- Stand-off between a fan's outlet cone and the plastic cover round it. Three per fan, 90 a year.
- The cone is 3 mm sheet of aluminium 5052-H32. On the post's axis its surface lies 408.6 mm from the fan's axis, and it slopes by 5°.
- The cover's inner face lies at 509.2 mm, square to the post.
- An M8 × 16 screw holds the cover. Its washer and sleeve take up 7.35 mm, and it is tightened to 7 N·m.
- The cover slides under the washer as it warms; allow 200 N sideways at the post's end.
- Water spray and vibration.

The post has to join an aluminium pad on the cone, so it is aluminium too and can be welded on. I saw it from 25 mm round bar of 6061-T6. One end is square; the other is mitred by 5° to follow the cone's slope. It stands on a 5 mm pad on the cone. The pad's curve leaves 0.2 mm under the foot's two sides, which the weld bridges.

The length on the axis is 509.2 − 408.6 − 5 = 95.6 mm. At that length 200 N sideways bends the foot with 19 N·m, or 12 MPa, low enough for metal softened by welding. The 25 mm foot also spreads this better than a slim stud would, but not well enough for the bare sheet. Without the pad the post would be 100.6 mm long, and round the foot's edge the sheet would take 20,100 / (2π × 12.5) = 256 N·mm per mm, which is 6 × 256 / 3² = 170 MPa in flat sheet. The cone's curve relieves only part of that, and 5052 softened by welding yields at 65 to 90 MPa. So I ask the cone's designer for a 5 mm pad of 5052 under each post, 80 mm across, rolled to the cone's curve and welded all round. That must be agreed before any posts are made, for without the pad they end 5 mm short of the cover. At the pad's edge the sheet takes 20,100 / (2π × 40) = 80 N·mm per mm, or 53 MPa. At the post's foot the pad takes 19,100 / (2π × 12.5) = 243 N·mm per mm, or 6 × 243 / 5² = 58 MPa. Both stay under 65 MPa, even reckoned as flat sheet.

The square end is tapped M8, 15 mm deep. The screw reaches 8.65 mm into it, about one diameter, and cannot bottom.

The model, in FreeCAD:

```python
"""Cone post. The origin is where its axis meets the pad on the cone, 413.6 from the fan's axis; z points outward, and x to the cone's wide end."""

import math
import FreeCAD as App
import Part
from FreeCAD import Vector

DOWN = Vector(0, 0, -1)
PITCH = {3: 0.5, 5: 0.8, 6: 1, 8: 1.25, 10: 1.5, 12: 1.75, 16: 2}
BARREL_R = 457
BARREL_X = (-450, 575)
SPUN_T = 3
CONE_X = -1144
CONE_R = 396
POST_D = 25
CONE_L = BARREL_X[0] - CONE_X - SPUN_T
CONE_ANGLE = math.degrees(math.atan2(BARREL_R - CONE_R, CONE_L))
CONE_POST_L = 95.6  # from the cone's 5 mm pad to the cover


def blind_thread(d, mouth, along, depth):
    """The thread at its major diameter, and the rest of the tap drill's hole."""
    r, floor = round(d - PITCH[d] + 0.01, 1) / 2, depth + 1.5 * PITCH[d] + 1
    hole = turned([(0, -1), (d / 2, -1), (d / 2, depth), (r, depth), (r, floor), (0, floor + 0.6 * r)])
    hole.Placement = App.Placement(mouth, App.Rotation(Vector(0, 0, 1), along))
    return hole


def turned(profile):
    """A round piece from its half section, as (radius, z)."""
    points = [Vector(x, 0, z) for x, z in profile]
    face = Part.Face(Part.makePolygon(points + points[:1]))
    return face.revolve(Vector(0, 0, 0), Vector(0, 0, 1), 360)


post = Part.makeCylinder(POST_D / 2, CONE_POST_L + 5, Vector(0, 0, -5))
below = Part.makeBox(2 * POST_D, 2 * POST_D, POST_D, Vector(-POST_D, -POST_D, -POST_D))
post = post.cut(below.rotated(Vector(0, 0, 0), Vector(0, 1, 0), -CONE_ANGLE))
post = post.cut(blind_thread(8, Vector(0, 0, CONE_POST_L), DOWN, 15))

result = post
Part.show(result)
```
